This link carries the front and middle wheels on one side of a six-wheel rover and rocks on a 6 mm pin between two plates 25.4 mm apart. With the pivot as datum (x forward, z up), the front wheel's bracket has a tail 12.7 mm wide and 9 mm thick that lies on a seat at z = 49 from x = 51 to 83, with M4 screws at 62.5 and 71.5 and 3 mm dowels at 55.5 and 78.5; the middle wheel's equal tail lies at z = 39 from x = -50 to -18, with screws at -38.5 and -29.5 and dowels at -45.5 and -22.5. Two bushes of 9 mm outside diameter press in from the flanks, 6.2 mm deep each; a 5 mm pin fixed to the plates 20 mm above the pivot must stop the swing at 31 degrees nose up and 30 degrees nose down under 5 N m, motor wires run along both arms, and two links a year are needed.

The two seats stand above the pivot on either side, so the link becomes a V. It is milled from 12.7 mm 6061 plate, the tails' own width, and its flanks need no thinning to fit between the plates.

Pockets 5.4 mm deep from both sides leave a 1.9 mm web with full-thickness ribs round it. That removes weight where bending is low. The material round the pivot and under both seats stays solid, because it takes the bushes, the M4 threads and the pressed dowels.

The stop is an arc slot 6.5 mm wide at a 20 mm radius. Its ends meet the 5 mm pin at 31 and 30 degrees, and 5 N m presses there with 250 N on metal of full thickness. The crotch of the V has 6.5 mm fillets.

Three 4 mm holes through the web, beside the ribs, let cable ties hold the motor wires. Outline, bore, slot and first pockets come from one set-up, so the stop is true to the pivot.

The model, in CadQuery:

```python
"""Bogie."""

import math
import cadquery as cq

FRONT_ARM, MIDDLE_ARM, AXLE_DROP = 111, 81, 38  # bogie pivot to its two axles
NOSE_UP, NOSE_DOWN = 31, 30  # the stops, in degrees: just before the front wheel's bracket or the middle tyre would meet the arm that holds the plates
TAP_DRILL = {2: 1.6, 3: 2.5, 4: 3.3, 5: 4.2}
PITCH = {2: 0.4, 3: 0.5, 4: 0.7, 5: 0.8}
DOWEL_PRESS = 2.98
LEAD_IN = 0.3
TAIL_THREAD = 7
STRUT_TOP = 77
HEAD_BACK = 28
HEAD_Z = 87
TAIL_L = 32
TAIL_SCREWS, TAIL_DOWELS, TAIL_DOWEL_DEPTH = (11.5, 20.5), (4.5, 27.5), 5
PAD_BACK = 31
BOGIE_T, BOGIE_FILLET = 12.7, 6.5
BOGIE_FRONT_TOP, BOGIE_REAR_TOP = HEAD_Z - AXLE_DROP, STRUT_TOP - AXLE_DROP
BOGIE_NOSE, BOGIE_TAIL = FRONT_ARM - HEAD_BACK, PAD_BACK - MIDDLE_ARM
BOGIE_SIDE = [(-12, -12), (52, 9), (BOGIE_NOSE, 42), (BOGIE_NOSE, BOGIE_FRONT_TOP), (34, BOGIE_FRONT_TOP), (14, 30), (-6, 30),
              (BOGIE_TAIL + TAIL_L, BOGIE_REAR_TOP), (BOGIE_TAIL, BOGIE_REAR_TOP), (BOGIE_TAIL, 34)]
BOGIE_CORNERS = {0: 12, 1: 20, 5: BOGIE_FILLET, 6: BOGIE_FILLET}  # corners of BOGIE_SIDE and their radii
BOGIE_POCKETS = [[(10, -2), (50, 11), (71, 33), (49, 33), (49, 46.5), (35, 46.5), (19, 30)], [(-11.5, -9), (-40, 26), (-20, 26)]]
BOGIE_POCKET_DEPTH, BOGIE_POCKET_R = 5.4, 3.5
BOGIE_TIES, TIE_HOLE, TIE_HOLE_IN = {0: 44, 1: 18, 9: 24}, 4, 5  # cable ties round the lower rib: edges of BOGIE_SIDE, and how far along them; their holes in the web
STOP_R, STOP_SLOT = 20, 6.5  # the stop pin's arc slot
STOP_D = 5
STOP_SHORT = math.degrees((STOP_SLOT - STOP_D) / 2 / STOP_R)  # the slot's ends are centred this far short of the pin's
STOP_ARC = (90 - NOSE_UP + STOP_SHORT, 90 + NOSE_DOWN - STOP_SHORT)
BUSH_D = 9


def thread_depths(m, engaged):
    """Depths of the full thread and of the tap drill under a screw that enters so far."""
    return engaged + 2 * PITCH[m], engaged + 4 * PITCH[m]


def polar(r, angle):
    return r * math.cos(angle), r * math.sin(angle)


def arc_slot(r, start, end, width):
    start, end = math.radians(start), math.radians(end)
    middle, half = (start + end) / 2, width / 2
    tip_r, tip_angle = math.hypot(r, half), math.atan2(half, r)
    return (
        cq.Workplane("XZ")
        .moveTo(*polar(r + half, start))
        .threePointArc(polar(r + half, middle), polar(r + half, end))
        .threePointArc(polar(tip_r, end + tip_angle), polar(r - half, end))
        .threePointArc(polar(r - half, middle), polar(r - half, start))
        .threePointArc(polar(tip_r, start - tip_angle), polar(r + half, start))
        .close()
    )


BOGIE_SEATS = [(BOGIE_FRONT_TOP, BOGIE_NOSE - TAIL_L), (BOGIE_REAR_TOP, BOGIE_TAIL)]  # height and rear end of the two tails


def on_rib(edge, inward):
    """A tie's place on that edge of the bogie, so far in from it, as x and z."""
    start, end = cq.Vector(*BOGIE_SIDE[edge]), cq.Vector(*BOGIE_SIDE[(edge + 1) % len(BOGIE_SIDE)])
    along = (end - start).normalized()
    place = start + along * BOGIE_TIES[edge] + cq.Vector(-along.y, along.x) * inward
    return place.x, place.y


TIE_HOLES = [on_rib(edge, TIE_HOLE_IN) for edge in BOGIE_TIES]

bogie = cq.Workplane("XZ").polyline(BOGIE_SIDE).close().extrude(BOGIE_T / 2, both=True)
for corner, radius in BOGIE_CORNERS.items():
    x, z = BOGIE_SIDE[corner]
    bogie = bogie.edges(cq.selectors.NearestToPointSelector((x, 0, z))).fillet(radius)

for way in (-1, 1):
    for pocket in BOGIE_POCKETS:
        bogie = bogie.cut(
            cq.Workplane("XZ")
            .workplane(offset=way * BOGIE_T / 2)
            .polyline(pocket)
            .close()
            .extrude(-way * BOGIE_POCKET_DEPTH)
            .edges("|Y")
            .fillet(BOGIE_POCKET_R)
        )

bogie = bogie.cut(arc_slot(STOP_R, *STOP_ARC, STOP_SLOT).extrude(BOGIE_T, both=True))
bogie = (
    bogie.copyWorkplane(cq.Workplane("XZ", origin=(0, -BOGIE_T / 2, 0)))
    .pushPoints(TIE_HOLES)
    .hole(TIE_HOLE)
    .pushPoints([(0, 0)])
    .hole(BUSH_D)
)
bogie = (
    bogie.edges("%CIRCLE")
    .filter(lambda edge: abs(edge.radius() - BUSH_D / 2) < 0.005)
    .chamfer(LEAD_IN)
)

thread, drill = thread_depths(4, TAIL_THREAD)
for top, start in BOGIE_SEATS:
    screws = [(x, 0) for x in TAIL_SCREWS]
    dowels = [(x, 0) for x in TAIL_DOWELS]
    bogie = (
        bogie.copyWorkplane(cq.Workplane("XY", origin=(start, 0, top)))
        .pushPoints(screws)
        .hole(4, thread)
        .pushPoints(screws)
        .hole(TAP_DRILL[4], drill)
        .pushPoints(dowels)
        .hole(DOWEL_PRESS, TAIL_DOWEL_DEPTH + 1)
    )

result = bogie
```
